A spring cylinder helps to hold up a robot's arm. This is its housing, which rocks on two pivots while a rod draws a piston forward against the springs.

Datum: the pivot axis crosses the cylinder's axis.

- Pivots: spherical plain bearings 40 × 62 × 28 mm, outer ring 22 mm wide, inner rings 180 to 208 mm either side, between ears 420 mm apart.
- Springs: 300 mm outside. Piston: 302 mm; its back travels from 174 mm behind to 67 mm ahead.
- Front cover: seats 350 mm ahead, 312 mm spigot 6 mm long, twelve M10 on 330 mm.
- A 40 mm guide tube stands inside at the rear, on a 36 × 25 mm spigot.
- Spring force: 45 kN at most. With the arm upright 19 kN remains, and a fitter must be able to hold it while the rod is pinned.
- The closed cylinder, about 230 kg, is lifted by crane.
- 400 a year, in dust and washing water.

A closed pot with two side bosses suits a sand casting in ductile iron: one core makes the 308 mm bore, which leaves the piston 3 mm all round. The floor lies 178 mm behind the pivots, 4 mm clear of the piston.

The 45 kN loads the 26 mm wall with only 1.7 MPa. The thickness is needed at the mouth, where twelve M10 threads must fit outside the cover's 312 mm recess. The 27 mm rear wall takes the guide tube's 25 mm spigot.

Two M16 × 1.5 threads go through that wall, 72 mm apart. With the arm upright, screws in them push the piston forward and hold the 19 kN, about 10 kN each, while the rod is pinned. Plugs close them afterwards.

The bosses end at 208 mm, 2 mm from each ear. Their 62 mm seats are 25.2 mm deep, so the two bearings locate the housing sideways. A lug on top has an M12 thread for the crane. It stands 70 mm ahead of the pivots, over the closed cylinder's centre of gravity with the piston at the rear, so the cylinder hangs about level and pulls the eye bolt straight. From a lug 150 mm behind the pivots it would hang mouth down by about 42° and pull the bolt sideways. The lug's rounded crown falls away 4 mm under the edge of the bolt's 30 mm collar, so a 34 mm spotface, 5 mm deep, gives the collar a flat, with 22 mm of thread below it.

CAD program (CadQuery, mm):

```python
"""Balancer housing."""

import math
import cadquery as cq

STOCK = 4  # on cast faces that are machined
DRAFT = 1.5
LEAD_IN = 0.6  # chamfer of bores, spigots and shaft ends
METRIC = {10: (1.5, 8.5), 12: (1.75, 10.2)}  # pitch, core
EAR_GAP = 420
BALANCER_R, BALANCER_WALL = 180, 26
BALANCER_REAR = -205
BALANCER_MOUTH = 350
LUG_X = 70  # over the closed cylinder's centre of gravity, with the piston at the rear
PIVOT_BEARING_D, PIVOT_BEARING_WIDTH = 62, 28
PIVOT_SOCKET_WIDTH = 22
BOSS_Y = EAR_GAP / 2 - 2
BALANCER_BORE, BALANCER_FLOOR = 2 * (BALANCER_R - BALANCER_WALL), BALANCER_REAR + 27
GUIDE_SEAT = 36
PIVOT_SEAT = (PIVOT_BEARING_WIDTH + PIVOT_SOCKET_WIDTH) / 2 + 0.2  # the two bearings locate the housing sideways, within 0.4


def polar(r, angle):
    return r * math.cos(math.radians(angle)), r * math.sin(math.radians(angle))


def ring(d, count):
    """Points on a bolt circle; they straddle the x axis."""
    return [polar(d / 2, 180 / count + 360 * k / count) for k in range(count)]


def outline(on, circles):
    """The wire of a belt laid anticlockwise round circles (x, y, r)."""
    pairs = list(zip(circles, circles[1:] + circles[:1]))
    normals = [math.atan2(b[1] - a[1], b[0] - a[0]) - math.acos((a[2] - b[2]) / math.dist(a[:2], b[:2])) for a, b in pairs]

    def at(c, t):
        return c[0] + c[2] * math.cos(t), c[1] + c[2] * math.sin(t)

    belt = on.moveTo(*at(circles[0], normals[0]))
    for (a, b), t, after in zip(pairs, normals, normals[1:] + normals[:1]):
        belt = belt.lineTo(*at(b, t)).threePointArc(at(b, t + (after - t) % math.tau / 2), at(b, after))
    return belt.close()


def turned_shell(profile):
    """A body of revolution about the x axis, from corners (x, r) or (x, r, fillet)."""
    corners = [p[:2] for p in profile]
    half = cq.Sketch().polygon(corners + corners[:1])
    for x, r, radius in (p for p in profile if len(p) == 3):
        half = half.vertices(cq.selectors.NearestToPointSelector((x, r, 0))).fillet(radius).reset()
    return cq.Workplane("XY").placeSketch(half).revolve(360, (0, 0, 0), (1, 0, 0))


def turned(on, profile):
    """Bodies of revolution about the workplane's normal at each of its points, from corners (r, z)."""
    body = cq.Workplane("XZ").polyline(profile).close().revolve(360, (0, 0, 0), (0, 1, 0)).val()
    return on.eachpoint(lambda loc: body.moved(loc), True)


def seat(on, d, depth):
    """A fitting bore with a lead-in at its mouth."""
    r = d / 2
    return turned(on, [(0, -depth), (r, -depth), (r, -LEAD_IN), (r + LEAD_IN + 0.2, 0.2), (0, 0.2)])


def tapped(on, m, engaged):
    pitch, core = METRIC[m]
    depth = math.ceil(engaged + 2 * pitch)
    drilled = math.ceil(depth + 2 * pitch)
    r = core / 2
    return turned(on, [(0, -drilled - 0.6 * r), (r, -drilled), (r, -depth), (m / 2, -depth), (m / 2, 0.2), (0, 0.2)])


# cast skin
r, back, mouth = BALANCER_R, BALANCER_REAR - STOCK, BALANCER_MOUTH + STOCK
skin = turned_shell([(back - 1, 0), (back - 1, r + 6, 66), (84, r + 6, 10), (104, r, 10),
                     (mouth - 40, r, 40), (mouth, r - 4), (mouth, 0)])

# the rear wall falls away from the parting
skin = skin.intersect(
    cq.Workplane("XY")
    .polyline([(back + 5, -250), (mouth + 9, -250), (mouth + 9, 250), (back + 5, 250), (back, 0)])
    .close()
    .extrude(250, both=True)
)

boss = (
    cq.Workplane("XZ", origin=(0, -120, 0))
    .circle(75)
    .extrude(EAR_GAP / 2 + 2 - 120, taper=10)
    .faces("<Y").edges().fillet(5)
)
skin = skin.union(boss).union(boss.mirror("XZ"))

# lifting lug
lug = (
    outline(cq.Workplane("XZ"), [(LUG_X, 186, 30), (LUG_X - 90, 165, 20), (LUG_X + 20, 120, 20)])
    .extrude(16, taper=DRAFT)
    .faces("<Y").edges().fillet(5)
)
skin = skin.union(lug).union(lug.mirror("XZ"))

# core
core = turned_shell([(BALANCER_FLOOR, 0), (BALANCER_FLOOR, BALANCER_BORE / 2, 4),
                     (BALANCER_MOUTH + 260, BALANCER_BORE / 2), (BALANCER_MOUTH + 265, 0)])
piece = skin.cut(core)

# mouth
front = cq.Workplane("YZ", origin=(BALANCER_MOUTH, 0, 0))
piece = (
    piece.cut(front.circle(BALANCER_R + 8).extrude(STOCK + 5))
    .cut(seat(front, BALANCER_BORE + 4, 8))
    .cut(tapped(front.pushPoints(ring(330, 12)), 10, 35 - 18))
)

# rear wall, with the guide's seat and the jack ports
rear = cq.Workplane("ZY", origin=(BALANCER_REAR, 0, 0))
piece = (
    piece.cut(rear.circle(52).extrude(STOCK + 5))
    .cut(seat(rear, GUIDE_SEAT, 33))
    .cut(rear.pushPoints([(0, 36), (0, -36)]).circle(8).extrude(-30))
)

# pivot bosses
for plane, y in (("ZX", BOSS_Y), ("XZ", -BOSS_Y)):
    on = cq.Workplane(plane, origin=(0, y, 0))
    piece = (
        piece.cut(on.circle(70).extrude(STOCK + 5))
        .cut(seat(on, PIVOT_BEARING_D, PIVOT_SEAT))
        .cut(on.circle(26).extrude(-PIVOT_SEAT - 4))
    )

# 5 below the lug's crown, for the eye bolt's 30 mm collar
lifting_face = cq.Workplane("XY", origin=(LUG_X, 0, BALANCER_R + 31))
piece = piece.cut(lifting_face.circle(17).extrude(STOCK + 2.2)).cut(tapped(lifting_face, 12, 18))

result = piece
```
